This panel fills the front of a classroom robot's torso and carries its power button and ranging sensor. The datum is the button's axis where it meets the chest, tilted 22.5 degrees upward; v runs up the chest and w outward. The opening is 39.5 mm wide, round at the bottom about a centre at v -0.8, and ends at the neck's rim, 41.4 mm vertically above the datum. The torso halves hold 3 mm pins, parallel to the width, at v 0, w -9.5 and v 33, w -12.5, reaching the panel 18.2 mm each side of centre. A 34 mm trim ring seats at w -3.4, with parts up to 25.2 mm wide behind it. The button's circuit board lies at w -9, with holes at (±9.8, 18.5) and (0, -15.8). A 13 x 8.5 mm sensor board looks out at v 21.2, 12 degrees below level, with an 18 degree cone; its 4.4 x 2.4 x 1 mm chip is centred 2 mm under the board's upper edge. Children press the button with up to 30 N. 5,000 a year.

Nearly everything here lines up with the button, so I make the panel as one PC moulding that draws along the button's axis. Ring seat, board bosses and sensor slot then come straight out of the tool.

The wall is 2.5 mm thick and follows the torso's skin, with 0.3 mm of gap to the torso halves. Four lugs with 3.3 mm eyes slip over the torso's pins, so closing the torso traps the panel and no screw shows. The eyes run across the draw and need two slides.

The trim ring sits in a 34.1 mm recess on a ledge with a 26 mm hole, which passes the parts behind it. Three bosses hold the circuit board at w -9; a press on the button pulls on their screws.

The sensor looks through a slot of 9.5 x 2.3 mm. Two ribs behind it are cut to a sloping bed, so the 12 degree aim comes from the mould and needs no adjustment.

CAD program (CadQuery, mm):

```python
"""Chest insert, drawn in its place in the robot: z = 0 is the floor, the front faces -y, and the brief's datum is the origin of CHEST."""

import math
import cadquery as cq

TORSO_ROWS = [  # z, half width, front, rear, half width and height of the chest band
    (19, 24, -36, 38, 12, 0), (19.4, 45, -51.5, 53.5, 18, 0), (22.5, 54, -59, 62, 24, 0), (35, 56, -63, 66, 27, 0), (47, 56, -64, 67.5, 27, 1),
    (56, 56, -69.5, 67, 26, 6), (68, 56, -69.5, 65, 24, 8), (84, 56, -63, 59, 22, 9), (99, 53.5, -56, 50, 21.5, 10), (109, 46, -50.5, 42, 20.5, 9),
    (113.5, 27.5, -47.5, 27.5, 19, 2), (121, 27.2, -42.5, 27, 18, 1), (130, 27.2, -37, 27, 18, 1)]
WALL = 2.5
RIB = 1.4
GAP = 0.3  # the line between two covers
DRAFT = 0.75
SLOPE = math.tan(math.radians(DRAFT))
SMALL = dict(pilot=1.7, boss=4.4)  # ST2.2 for plastics
EYE_D = 3.3
LUG_W = 7
LUG_T = 1.8
X = cq.Vector(1, 0, 0)

NECK_TOP = 125.2
CHEST_PINS = [(-53.4, 80.2), (-38, 109.5)]
TORSO_LUG = 18.2
CHEST_HALF, CHEST_TILT = 19.6, 22.5
CHEST = cq.Plane((0, -62.2, 83.8), X, (0, -math.cos(math.radians(CHEST_TILT)), math.sin(math.radians(CHEST_TILT))))  # on the button's axis
SENSOR_V, SENSOR_DIP = 21.2, 12  # the ranging sensor looks out through the slot, so far under level that its 18 degree cone takes in the floor
SENSOR_SLOT = (9.4, 2.2)
RANGER_BOARD = (13, 8.5)
RANGER_TOP = 2
RANGER_BACK = 3.7
AIM = cq.Vector(0, -math.cos(math.radians(SENSOR_DIP)), -math.sin(math.radians(SENSOR_DIP)))
RANGER = cq.Plane(CHEST.toWorldCoords((0, SENSOR_V, -0.6)) - AIM * RANGER_BACK, X, AIM)  # the face of its board
RANGER_ROOM = [(20.6, -4), (24.6, -4), (24.5, -2.6), (23.6, -2), (22.3, -1.25), (20.6, -1.25)]  # clears the chip and its cone, as (v, w)
SURROUND_R = 17
SURROUND_SEAT = -3.4
KEY_BOARD_W = -9
KEY_SCREWS = [(-9.8, 18.5), (9.8, 18.5), (0, -15.8)]


def blend(points, t, closed=False):
    """The point at t of the cubic B-spline that the points control."""
    count = len(points)
    first = math.floor(t) if closed else min(max(math.floor(t), 0), count - 2)
    f = t - first
    if not closed:
        points = [*points, [2 * a - b for a, b in zip(points[-1], points[-2])], [2 * a - b for a, b in zip(points[0], points[1])]]
    weights = ((1 - f) ** 3, 3 * f**3 - 6 * f * f + 4, -3 * f**3 + 3 * f * f + 3 * f + 1, f**3)
    near = [points[(first + k - 1) % len(points)] for k in range(4)]
    return [sum(w * p[i] for w, p in zip(weights, near)) / 6 for i in range(3)]


def ring(net, t, depth=0.0, flat=None):
    """The section at t of the skin over a net of control points, moved inward by depth; flat is the coordinate that is kept level."""
    here, behind, ahead = ([blend(column, t + dt) for column in zip(*net)] for dt in (0, -0.01, 0.01))
    count, points = 2 * len(here), []
    for k in range(count):
        along = cq.Vector(*blend(ahead, k / 2, True)) - cq.Vector(*blend(behind, k / 2, True))
        around = cq.Vector(*blend(here, k / 2 + 0.01, True)) - cq.Vector(*blend(here, k / 2 - 0.01, True))
        points.append((cq.Vector(*blend(here, k / 2, True)) + along.cross(around).normalized() * depth).toTuple())
    if flat is not None:
        level = sum(p[flat] for p in points) / count
        points = [[level if i == flat else v for i, v in enumerate(p)] for p in points]
    points, halves = [cq.Vector(*p) for p in points], []
    for start in (0, count // 2):
        run = [points[(start + k) % count] for k in range(count // 2 + 1)]
        ways = [(points[(k + 1) % count] - points[k - 1]) * 0.5 for k in (start, (start + count // 2) % count)]
        halves.append(cq.Edge.makeSpline(run, tangents=ways, parameters=list(range(len(run))), scale=False))
    return cq.Wire.assembleEdges(halves)


def lofted(net, depth, first, last, axis, steps=3):
    """The solid between sections first and last of a net whose rows follow that axis."""
    count = round((last - first) * steps)
    return cq.Solid.makeLoft([ring(net, first + (last - first) * k / count, depth, axis if k in (0, count) else None) for k in range(count + 1)])


def torso_net():
    rows = []
    for z, half, front, rear, band, proud in TORSO_ROWS:
        chest = front + proud
        depth = rear - chest
        side = [(0, front), (0.65 * band, front + 0.4), (band, front + 1.4 + 0.05 * proud), (0.8 * band + 0.2 * half, chest + 0.03 * depth),
                (0.96 * half, chest + 0.06 * depth), (half, chest + 0.32 * depth), (half, rear - 0.32 * depth),
                (0.95 * half, rear - 0.06 * depth), (0.45 * half, rear - 0.005 * depth), (0, rear)]
        plan = side + [(-x, y) for x, y in side[-2:0:-1]]
        rows.append([(x, y, z) for x, y in plan[5:] + plan[:5]])
    return rows


def torso_skin(depth=0.0):
    return lofted(torso_net(), depth, 0, len(TORSO_ROWS) - 1, 2)


def on_chest(w):
    """A workplane square to the button's axis, w out along it."""
    return cq.Workplane(cq.Plane(CHEST.toWorldCoords((0, 0, w)), X, CHEST.zDir))


def chest_place(grow):
    half = CHEST_HALF + grow
    return (
        on_chest(-22)
        .moveTo(-half, -0.8)
        .threePointArc((0, -0.8 - half), (half, -0.8))
        .lineTo(half, 70 + grow)
        .lineTo(-half, 70 + grow)
        .close()
        .extrude(42)
    )


def above_neck():
    """The neck's rim falls a little to both sides, for draft."""
    return (
        cq.Workplane("XZ")
        .polyline([(-60, NECK_TOP - 60 * SLOPE), (0, NECK_TOP), (60, NECK_TOP - 60 * SLOPE), (60, 150), (-60, 150)])
        .close()
        .extrude(100, both=True)
    )


def lugs(y, z):
    """The cover's lugs round the pins that lie along x; their roots lie along the button's axis."""
    section = cq.Sketch().rect(LUG_T, LUG_W).vertices().fillet(0.5)
    return (
        cq.Workplane(cq.Plane((0, y, z), X, CHEST.zDir))
        .workplane(offset=-LUG_W / 2)
        .pushPoints([(-TORSO_LUG, 0), (TORSO_LUG, 0)])
        .placeSketch(section)
        .extrude(LUG_W / 2 + 16, taper=-DRAFT)
    )


def sensor_slot():
    long, high = SENSOR_SLOT
    grow = 2 * 9 * SLOPE
    return (
        on_chest(-6)
        .center(0, SENSOR_V)
        .slot2D(long, high)
        .workplane(offset=9)
        .slot2D(long + grow, high + grow)
        .loft(ruled=True)
    )


def ranger_bed():
    """The sloping bed of the ranging sensor's board"""
    long, wide = RANGER_BOARD
    return (
        cq.Workplane(RANGER)
        .workplane(offset=-6)
        .center(0, -wide - 2)
        .box(long + 0.3, wide + 2 + RANGER_TOP + 0.1, 6, centered=(True, False, False))
    )


def ranger_room():
    """The room of the ranging sensor's chip and beam"""
    return cq.Workplane(cq.Plane(CHEST.origin, CHEST.yDir, X)).polyline(RANGER_ROOM).close().extrude(3.2, both=True)


ledge = SURROUND_SEAT - RIB
body = chest_place(-GAP / 2).cut(above_neck()).intersect(torso_skin()).cut(torso_skin(WALL))

inside = on_chest(ledge).circle(SURROUND_R + RIB).extrude(6, taper=-DRAFT)
for y, z in CHEST_PINS:
    inside = inside.union(lugs(y, z))
rib_low, rib_high = SURROUND_R - 0.2, 25
rib = cq.Sketch().rect(RIB, rib_high - rib_low).vertices().fillet(0.3)
ribs = (  # carry the ranging sensor
    on_chest(KEY_BOARD_W + 0.5)
    .pushPoints([(x, (rib_low + rib_high) / 2) for x in (-5.7, 5.7)])
    .placeSketch(rib)
    .extrude(-KEY_BOARD_W - 0.5, taper=-DRAFT)
)
bosses = on_chest(KEY_BOARD_W).pushPoints(KEY_SCREWS).circle(SMALL["boss"] / 2).extrude(10, taper=-DRAFT)
body = body.union(inside.union(ribs).union(bosses).intersect(torso_skin(WALL / 2)))

body = body.cut(on_chest(SURROUND_SEAT).circle(SURROUND_R + 0.05).extrude(8, taper=-DRAFT))
body = body.cut(on_chest(ledge - 1).circle(13).extrude(3))
for side in (-1, 1):
    body = body.cut(cq.Workplane("YZ", origin=(side * TORSO_LUG, 0, 0)).pushPoints(CHEST_PINS).circle(EYE_D / 2).extrude(2, both=True))
body = body.cut(sensor_slot()).cut(ranger_bed()).cut(ranger_room())
body = body.cut(on_chest(KEY_BOARD_W - 0.01).pushPoints(KEY_SCREWS).circle((SMALL["pilot"] + 0.1) / 2).extrude(6, taper=DRAFT))

result = body
```
